Three keys on a car radio's front, eject, display and a two-way disc key, must press dome switches 3.1 mm tall and return with them after 0.4 mm. Measured from the middle of the front, x to the right and y up, the switches stand at (31.2, 15.5), (31, 6.7), and (44.1, 15.1) with (58.1, 15.1) for the disc key; the shell's openings round them are 10 x 7, 10.5 x 5.1 and 21 x 5.5 mm, and its outer face is a 200 mm radius curve that peaks 9.7 mm above the board at y = -12. The shell has a seat 5.4 mm above the board at (50, 6), 7 x 3.2 mm, with two 1.3 mm holes in the board below at x = 47.8 and 52.2; lamps on the board must shine through the keys, the cabin is dry, and 200,000 sets are needed a year.

One moulding in translucent ABS replaces three loose keys and their guides. A post is clamped between shell and board, and two 1.2 mm pegs in the board's holes stop it turning.

Each key hangs on an arm 1.2 mm wide and 1 mm thick. The display key's arm is the shorter of the two side arms, 10.5 mm free, and at 0.4 mm of travel it bends to about 6 MPa. The disc key sits on a stalk at its middle, so it rocks: 0.4 mm at 7 mm from the stalk is 3.3 degrees of twist.

The caps leave 0.25 mm all round in their openings and stand 1.2 to 1.4 mm proud, so a finger finds them. They are cored from behind to let light through and avoid sink marks. A rib in each core, two in the disc key, ends 0.15 mm above its switch, so no switch is held down at rest.

CAD program (FreeCAD, mm):

```python
"""Key group. x and y run from the middle of the front; z points out of it, and the board's outer face is at z = 5.8 (PCB)."""

from math import radians, tan
import FreeCAD as App
import Part
from FreeCAD import Vector

BEZEL_W = 190
CROWN_R = 200
CROWN_Y = -12
FACE_Z = 15.5
PCB = 5.8
PCB_T = 1
KEY_Z = 10.2
KEY_H = 5
KEYS = {  # x, y, width, height, corner radius, how far it stands proud
    "eject": (31.2, 15.5, 9.5, 6.5, 1, 1.4), "display": (31, 6.7, 10, 4.6, 2.2, 1.2), "disc": (51.1, 15.1, 20.5, KEY_H, 1, 1.4)}
ROCKER = 7
SWITCH_H = 3.1
KEY_GAP = 0.15


def pad(w, h, r, z=0):
    arcs = []
    for i, (sx, sy) in enumerate([(1, 1), (-1, 1), (-1, -1), (1, -1)]):
        circle = Part.Circle(Vector(sx * (w / 2 - r), sy * (h / 2 - r), z), Vector(0, 0, 1), r)
        arcs.append(Part.ArcOfCircle(circle, radians(90 * i), radians(90 * i + 90)))
    edges = []
    for i, arc in enumerate(arcs):
        edges.append(Part.LineSegment(arcs[i - 1].EndPoint, arc.StartPoint).toShape())
        edges.append(arc.toShape())
    return Part.Wire(edges)


def crown(z):
    """All that lies behind the face's curve when its summit is at z."""
    axis_z = FACE_Z - CROWN_R
    return Part.makeCylinder(z - axis_z, 2 * BEZEL_W, Vector(-BEZEL_W, CROWN_Y, axis_z), Vector(1, 0, 0))


def key_cap(name):
    (x, y, w, h, r, proud), tip = KEYS[name], PCB + SWITCH_H + KEY_GAP
    draft = 0.12
    base = Vector(x, y, KEY_Z)
    cap = Part.makeLoft([pad(w, h, r), pad(w - 2 * draft, h - 2 * draft, r - draft, 10)], True, True)
    cap = cap.translated(base).common(crown(FACE_Z + proud))
    front = max(cap.Faces, key=lambda f: f.CenterOfMass.z)
    cap = cap.makeFillet(0.5, front.Edges)
    top = cap.optimalBoundingBox(False, False).ZMax
    if name == "disc":  # its middle field is sunk
        field = Part.makeBox(6.8, 8, top + 1 - KEY_Z, Vector(x - 6.8 / 2, y - 8 / 2, KEY_Z))
        cap = cap.cut(field.cut(crown(FACE_Z + proud - 0.5)))
    # cored, with a rib that presses the switch
    core_h, core_r = min(h, 4.8), 1.1 if r > 2 else 0.7
    core = Part.makeLoft(
        [
            pad(w - 2.2, core_h - 2.2, core_r),
            pad(w - 2.35, core_h - 2.35, core_r, top - 2.2 - KEY_Z),
        ],
        True,
        True,
    )
    cap = cap.cut(core.translated(base))
    # the rib's corners are all but sharp at the tip and grow rounder as it widens
    rib_h, rib_r = top - 2.2 - tip, 0.001
    flare = rib_h * tan(radians(0.7))
    rib = Part.makeLoft(
        [pad(1.1, 2.8, rib_r), pad(1.1 + 2 * flare, 2.8 + 2 * flare, rib_r + flare, rib_h)], True, True
    )
    for side in (-ROCKER, ROCKER) if name == "disc" else (0,):
        cap = cap.fuse(rib.translated(Vector(x + side, y, tip)))
    return cap


KEY_POST = (50, 6, 7, 3.2)  # clamped between shell and board: x, y, width, height
KEY_PEGS = [(47.8, 6), (52.2, 6)]  # in holes of the board

# Springy arms from the post, as x0, y0, x1, y1: three boxes lead along under the eject key and up to its far end,
# then come the display key's arm and the disc key's stalk
x, y, w, h, r, _ = KEYS["eject"]
end = x - (w / 2 - r - 0.6)
webs = [
    (end - 0.6, y - h / 2 - 2, 47.7, y - h / 2 - 0.8),
    (end - 0.6, y - h / 2 - 2, end + 0.6, y - h / 2 + 0.5),
    (46.5, 7, 47.7, 11),
    (35.5, 6.1, 47, 7.3),
    (KEYS["disc"][0] - 0.6, 7, KEYS["disc"][0] + 0.6, 13),
]

# hinges and posts
x, y, w, h = KEY_POST
result = Part.makeBox(w, h, 1, Vector(x - w / 2, y - h / 2, KEY_Z))
parts = [Part.makeBox(x1 - x0, y1 - y0, 1, Vector(x0, y0, KEY_Z)) for x0, y0, x1, y1 in webs]

draft = (KEY_Z - PCB) * tan(radians(1))
sections = []
for z, inset in [(PCB, draft), (KEY_Z, 0)]:
    dx, dy = w / 2 - inset, h / 2 - inset
    corners = [(-dx, -dy), (dx, -dy), (dx, dy), (-dx, dy), (-dx, -dy)]
    sections.append(Part.makePolygon([Vector(x + cx, y + cy, z) for cx, cy in corners]))
parts.append(Part.makeLoft(sections, True, True))
parts += [Part.makeCylinder(0.6, PCB_T, Vector(px, py, PCB - PCB_T)) for px, py in KEY_PEGS]

for name in KEYS:
    parts.append(key_cap(name))

result = result.multiFuse(parts).removeSplitter()
Part.show(result)
```
